Upper end piece for the spring struts of a toy crawler: four per car, 800,000 a year, in plain view.

Datum is the centre of the upper eye, with the strut running down and the eye's axis across, in mm. The eye sits on a fixed pivot ball, 5.2 in diameter, between two flat faces 4.9 apart. The strut hangs 3.7 degrees out of square with the ball's axis, its foot leaning away from the bracket. From there it swings 35 degrees each way about the cross axis and rocks 2.5 degrees sideways, so it stands up to 6.2 degrees out of square. The bracket's wall stands 6.3 to one side of the strut's axis.

Below, it holds a plastic guide tube of 7.0 outside diameter, whose top is at 7.6 and which has a 1.6 cross hole at 11. The tube must not pull out when the axle hangs. A spring, 8.4 outside and 7.4 inside, slides over the tube and pushes up against this piece at 15 with up to 2.4 N. For hard landings allow 60 N along the strut, an estimate. Dust and sun, no oil.

A strut gets hit, so toughness matters more than stiffness, and nylon also rubs well on the pivot ball. It is moulded in blue, which saves painting.

The eye is 8.4 mm round and 3.9 mm wide. That leaves 0.5 mm to each face, enough for about 7 degrees out of square, where the strut needs up to 6.2. Its bore is a plain 5.3 mm cylinder. It slides over the ball from the side, and the two faces keep it there.

The body is 10.4 mm in diameter and clears the bracket by 1.1 mm. The tube's socket is 7.4 mm deep and its floor lies exactly at the tube's top. The 60 N of a landing therefore goes from tube to floor to eye, and the cross screw carries only the spring's preload and the weight of a hanging axle. That screw is 2 x 10, with a clearance hole on one side and a pilot on the other, in small bosses. Its head stands 6.8 mm from the strut's axis. At that depth the lean puts the bracket's wall 7.0 mm away, but rocking inward brings it to 6.5 mm, so the strut must be hung with the head facing away from the bracket.

The lower rim, from 7.4 to 9.8 mm, is the spring's seat. The tool parts along the axis, with one slide for the socket.

The model, in OpenSCAD:

```openscad
// Shock cap.

$fn = 96;

DRAFT = 1;
PILOT_SMALL = 1.6;
CLEAR_SMALL = 2.2;
PIVOT_D = 5.2;
PIVOT_WIDTH = 4.9;
EYE_D = 8.4;
TOP_EYE_WIDTH = 3.9;
CAP_D = 10.4;
CAP_FROM = 6;
CAP_TO = 15;
CROSS_SCREW_AT = 11;
SHOCK_TUBE_D = 7;
TUBE_FROM = 7.6;
SIDES = [1, -1];

eps = 0.01;
r = CAP_D / 2;

// A cylinder along x at height z, from x0 to x1.
module cross_cylinder(z, d, x0, x1)
    translate([x0, 0, z]) rotate([0, 90, 0]) cylinder(d = d, h = x1 - x0);

// Two discs joined by tangents, narrowing by the draft from the middle to both sides.
module shock_eye(z, toward, width) {
    inset = width / 2 * tan(DRAFT);
    hull()
        for (sx = SIDES, disc = [[z, EYE_D], [z + toward * 4.5, 4.6]])
            translate([0, 0, disc[0]]) rotate([0, sx * 90, 0])
                cylinder(r1 = disc[1] / 2, r2 = disc[1] / 2 - inset, h = width / 2);
}

module eye_seat(z)
    cross_cylinder(z, PIVOT_D + 0.1, -PIVOT_WIDTH / 2, PIVOT_WIDTH / 2);

// The bore for the shock tube, narrowing upwards.
module tube_seat(draft = 0.5) {
    mouth = (SHOCK_TUBE_D + 0.36) / 2;
    depth = CAP_TO - TUBE_FROM;
    translate([0, 0, -CAP_TO - eps])
        cylinder(r1 = mouth + eps * tan(draft), r2 = mouth - depth * tan(draft), h = depth + eps);
}

module cap()
    difference() {
        union() {
            rotate_extrude()
                polygon([
                    [0, -CAP_FROM], [r - 1, -CAP_FROM], [r, -CAP_FROM - 1], [r, -CAP_FROM - 2],
                    [r - 0.3, -CAP_FROM - 2.4], [r - 0.3, -CAP_TO], [0, -CAP_TO]
                ]);
            shock_eye(0, -1, TOP_EYE_WIDTH);
            cross_cylinder(-CROSS_SCREW_AT, 4.4, 0.1 - r, r - 0.1);
        }
        eye_seat(0);
        tube_seat();
        cross_cylinder(-CROSS_SCREW_AT, CLEAR_SMALL, 0, r);
        cross_cylinder(-CROSS_SCREW_AT, PILOT_SMALL, -r, 0);
    }

cap();
```
